The battery of a cleaning drone slides into a sheet-metal bay from the rear. This part closes the bay. Heights are from the tray's top; y runs rearward from the pack's rear face.

- Pack: 8.4 kg, 148 mm wide. Foam at the front pushes it rearward; the closure must hold its face at y = 0 against 165 N.
- Its handle, 104 x 20 mm, centred at height 56.5, stands out 42 mm and stays usable.
- Tray, 2.5 mm thick: two slots at x ±45, each 20.6 mm wide, from y -2.3 to +1.7.
- Bay roof: top at 115 mm, 154 mm wide, rear edge at y -1.5; M4 nuts at x ±39, y -10.5.
- Opened by hand, gloves on, with nothing to drop.
- Outdoors, wet. 100 a year.

Slots below and nuts above suggest a plate that hooks in at the foot and is drawn down at the top. Set in aslant, it levers the pack against its foam.

It is one laser-cut blank of 1.5 mm 5052-H32, with one fold. Two 20 mm tabs reach through the tray. The lip lies on the roof and has two 8 mm holes for captive thumb screws, so no screw drops. The gate itself comes off whole, and with only its screws captive it could still be dropped. So one side edge has a rounded ear, 12 mm wide and 12 mm long, with a 4 mm hole for a 150 mm lanyard of 1 mm stainless wire, crimped on. The ear sits 12 mm above the tray, beside the whole sheet under the window; at mid-height its sharp roots would notch the side strip where that bends most.

The bay's designer is asked to fix the lanyard's other end, an eyelet 0.5 mm thick, under the head of the M4 x 10 screw in the bay's rear foot, at x 89, y -21.5. Tray, foot, eyelet and lock nut take 2.5 + 1.5 + 0.5 + 5 = 9.5 mm of that screw. For its lip to clear the handle, the gate moves 62.5 mm rearward, which takes about 87 mm of wire; the rest lets it be turned aside.

A window of 110 x 64 mm lets the handle out, with 3 mm at each side and room for a gloved hand. It leaves a 22 mm strip on either side. If each carries half of 165 N over 115 mm, it bends at about 144 MPa, below this alloy's yield of some 195 MPa. A wider window would use up that margin. The corners have a 12 mm radius.

The model, in FreeCAD:

```python
"""Gate. Here the tray's top lies at z = 260 and the pack's rear face at y = 156.5."""

import FreeCAD as App
import Part
from FreeCAD import Vector

PLATE_T = 2.5
TRAY_Z = 260
SHEET_T, BEND_R = 1.5, 1.5
CAGE_HALF = 77
CAGE_TOP = 375
GATE_Y, GATE_LIP, GATE_SCREW, GATE_TAB, GATE_WINDOW = 156.5, 136, (39, 146), (45, 20), (110, 64)
CAPTIVE_HOLE = 8
EAR, EAR_Z, LANYARD_HOLE = 12, 12, 4  # the ear's width and reach, its height above the tray, and the hole for the wire that ties the gate to the bay
BOTH = (1, -1)
Y_AXIS = Vector(0, 1, 0)

GATE_SCREWS = [(side * GATE_SCREW[0], GATE_SCREW[1]) for side in BOTH]


def bent_strip(start, corner, end, thickness=SHEET_T, radius=BEND_R):
    """The edge of sheet with one square bend, whose middle line runs through the points."""
    a = (start - corner).normalize()
    b = (end - corner).normalize()
    middle = (a + b).normalize()
    half = thickness / 2
    outer = radius + thickness
    centre = corner + (a + b) * (radius + half)
    return Part.Face(Part.Wire([
        Part.LineSegment(start + b * half, centre - b * radius).toShape(),
        Part.Arc(centre - b * radius, centre - middle * radius, centre - a * radius).toShape(),
        Part.LineSegment(centre - a * radius, end + a * half).toShape(),
        Part.LineSegment(end + a * half, end - a * half).toShape(),
        Part.LineSegment(end - a * half, centre - a * outer).toShape(),
        Part.Arc(centre - a * outer, centre - middle * outer, centre - b * outer).toShape(),
        Part.LineSegment(centre - b * outer, start - b * half).toShape(),
        Part.LineSegment(start - b * half, start + b * half).toShape(),
    ]))


y, lip = GATE_Y + SHEET_T / 2, CAGE_TOP + SHEET_T / 2
sheet = bent_strip(
    Vector(-CAGE_HALF, GATE_LIP, lip),
    Vector(-CAGE_HALF, y, lip),
    Vector(-CAGE_HALF, y, TRAY_Z + 0.3),
).extrude(Vector(2 * CAGE_HALF, 0, 0))

tabs = [
    Part.makeBox(GATE_TAB[1], SHEET_T, 2 * PLATE_T,
                 Vector(side * GATE_TAB[0] - GATE_TAB[1] / 2, GATE_Y, TRAY_Z + 0.3 - 2 * PLATE_T))
    for side in BOTH
]

width, height = GATE_WINDOW
window = Part.makeBox(width, 2 * SHEET_T, height,
                      Vector(-width / 2, y - SHEET_T, (TRAY_Z + CAGE_TOP) / 2 - height / 2))
window = window.makeFillet(12, [e for e in window.Edges if e.BoundBox.YLength > SHEET_T])

# the ear's inner half lies within the sheet
ear_end = Vector(CAGE_HALF + EAR / 2, GATE_Y, TRAY_Z + EAR_Z)
ear = Part.makeBox(EAR, SHEET_T, EAR, ear_end - Vector(EAR, 0, EAR / 2))
ear = ear.fuse(Part.makeCylinder(EAR / 2, SHEET_T, ear_end, Y_AXIS))
ear = ear.cut(Part.makeCylinder(LANYARD_HOLE / 2, SHEET_T, ear_end, Y_AXIS))

screw_holes = [
    Part.makeCylinder(CAPTIVE_HOLE / 2, SHEET_T, Vector(screw_x, screw_y, CAGE_TOP))
    for screw_x, screw_y in GATE_SCREWS
]

gate = sheet.multiFuse(tabs + [ear]).removeSplitter()
gate = gate.cut([window] + screw_holes).removeSplitter()

result = gate
Part.show(result)
```
